- Holds a right-angle gearbox with its motor (3 kg) between two side walls of a rail robot's drive.
- Datum: the middle of the gearbox's output axis. Y runs along the axis, X along the robot.
- Gearbox foot: 34 mm below the axis, four M5 threads at X ±22, Y ±22.
- Walls: inner faces at Y ±97, each 100 wide, with two 5.5 mm holes at X ±22, 40 below the axis. Each wall also has a 5 mm hole and a slot for dowels at X ±38.
- Shaft couplings beside the gearbox have set screws at Y ±40 and ±54, which are tightened from below after assembly. They accept a small offset.
- A belly cover with 5 kg of payload hangs from four M5 screws at X ±35, Y ±60; its posts are cut to suit.
- One clip for leads, M5, at X −39, Y 29.
- Peak torque about the axis: 17 N m. Yearly need: 50.

A flat bridge does this job: a 6061 plate 96 × 194 × 12 mm, milled from above, then from below and at both ends. The ends set the thickness. They take M5 threads lying in the plate's middle, and 12 mm leaves 3.5 mm of metal above and below each.

Two windows, 48 × 40 mm, open the plate under the couplings, so a key reaches all four set screws from below. The strips beside them are 24 mm wide. The 17 N m loads them with about 120 N each, or 4 MPa in bending, so strength is no worry.

Only the end at +97 has dowel holes, 5 mm and 7 deep. Dowels at both ends would fight over the walls' tolerances; the far coupling takes what offset remains.

The gearbox is screwed on from below through clearance holes. The cover's four threads and the clip's go right through, and all lie clear of the windows.

The part in build123d (millimetres):

```python
"""Gear seat. Z counts from the robot's keel: the gearbox's output axis lies at GEAR_Z = 104.5."""

from build123d import *

UP, DOWN, FORE, AFT, FAR, NEAR = map(Vector, [(0, 0, 1), (0, 0, -1), (-1, 0, 0), (1, 0, 0), (0, 1, 0), (0, -1, 0)])
SIDES = (1, -1)
PITCH = {3: 0.5, 4: 0.7, 5: 0.8, 6: 1, 8: 1.25, 10: 1.5, 12: 1.5, 16: 1.5}
CLEAR = {3: 3.4, 4: 4.5, 5: 5.5, 6: 6.6}
LEAD_IN = 0.5
DOWEL = 5
DOWEL_DEPTH = 7
RAIL_Z = 256
RAIL_FLANGE = 8
WHEEL_D = 80
AXLE_Z = RAIL_Z + RAIL_FLANGE + WHEEL_D / 2
YOKE_L = 100
LEG_Y = 97
BELT_CENTRES = 199.5
GEAR_Z = AXLE_Z - BELT_CENTRES
GEAR_SCREWS = 22
SEAT_DOWEL_X = 38
SEAT_Z, PAN_SCREWS = (GEAR_Z - 46, GEAR_Z - 34), (35, 60)
CLIP_AT = (-39, 42)  # a P-clip under the gear seat keeps the cameras' leads off the coupling


def facing(at, way, x=None):
    """The place of a round piece: its origin at a point, its Z along a way."""
    return Location(Plane(origin=at, z_dir=way, x_dir=x))


def corners(x, y, about=(0, 0)):
    return [(about[0] + i * x, about[1] + j * y) for i in SIDES for j in SIDES]


def polygon(points, plane=Plane.XY, radius=0):
    area = sum(a[0] * b[1] - b[0] * a[1] for a, b in zip(points, [*points[1:], points[0]]))
    with BuildSketch(plane) as sketch:
        Polygon(*(points if area > 0 else points[::-1]), align=None)
        if radius:
            fillet(sketch.vertices(), radius)
    return sketch.sketch


def rectangle(xs, ys, plane=Plane.XY, radius=0):
    return polygon([(xs[0], ys[0]), (xs[1], ys[0]), (xs[1], ys[1]), (xs[0], ys[1])], plane, radius)


def level(z):
    return Plane.XY.offset(z)


def block(xs, ys, zs, radius=0, mode=Mode.ADD):
    extrude(rectangle(xs, ys, level(zs[0]), radius), zs[1] - zs[0], dir=UP, mode=mode)


def turning(*steps):
    """Half section of a round piece about Z, from corners (diameter, z) or (diameter, z, chamfer)."""
    points, line = [Vector(s[0] / 2, s[1]) for s in steps], []
    for k, (point, step) in enumerate(zip(points, steps)):
        beside = points[k - 1], points[(k + 1) % len(points)]
        line += [point + (other - point).normalized() * step[2] for other in beside] if len(step) > 2 else [point]
    return polygon([(p.X, p.Y) for p in line], Plane.XZ)


def sink(points, out, *steps):
    """Holes whose mouths lie at points and face out; steps are (diameter, depth)."""
    with BuildPart(mode=Mode.PRIVATE) as tool:
        revolve(turning((0, 0), *[(d, -depth) for d, depth in steps], *[(0, -steps[-1][1])] * (steps[-1][0] > 0)), Axis.Z)
    with Locations(*[facing(p, out) for p in points]):
        add(tool.part, mode=Mode.SUBTRACT)


def drilled(points, out, d, depth):
    sink(points, out, (d, 0), (d, depth))


def reamed(points, out, d, depth, blind=False):
    """With a lead-in; a blind one ends in the drill's point."""
    point = [(d - 0.2, depth), (d - 0.2, depth + 1), (0, depth + 1 + 0.3 * (d - 0.2))] if blind else []
    sink(points, out, (d + 2 * LEAD_IN, 0), (d, LEAD_IN), (d, depth), *point)


def tapped(points, out, d, depth):
    """Blind: the tap drill goes two pitches past the thread."""
    core, floor = d - PITCH[d], depth + 2 * PITCH[d]
    sink(points, out, (d, 0), (d, depth), (core, depth), (core, floor), (0, floor + 0.3 * core))


SEAT_MID = sum(SEAT_Z) / 2


def seat_dowels(y):
    """Only the first leg locates the gear seat; the second meets it with screws alone, and its coupling takes the offset."""
    return [(s * SEAT_DOWEL_X, y, SEAT_MID) for s in SIDES]


P_CLIP_HX = 13.0  # from the bundle's axis to the screw

t = SEAT_Z[1] - SEAT_Z[0]
with BuildPart() as seat:
    block((2 - YOKE_L / 2, YOKE_L / 2 - 2), (-LEG_Y, LEG_Y), SEAT_Z)
    for s in SIDES:
        block((-24, 24), sorted((s * 36, s * 76)), SEAT_Z, 9, Mode.SUBTRACT)
        tapped([(k * GEAR_SCREWS, s * LEG_Y, SEAT_MID) for k in SIDES], FAR * s, 5, 11.5)
    reamed(seat_dowels(LEG_Y), FAR, DOWEL, DOWEL_DEPTH, blind=True)
    drilled([(x, y, SEAT_Z[1]) for x, y in corners(GEAR_SCREWS, GEAR_SCREWS)], UP, CLEAR[5], t)
    drilled([(x, y, SEAT_Z[1]) for x, y in [*corners(*PAN_SCREWS), (CLIP_AT[0], CLIP_AT[1] - P_CLIP_HX)]], UP, 5, t)  # M5

result = seat.part
```
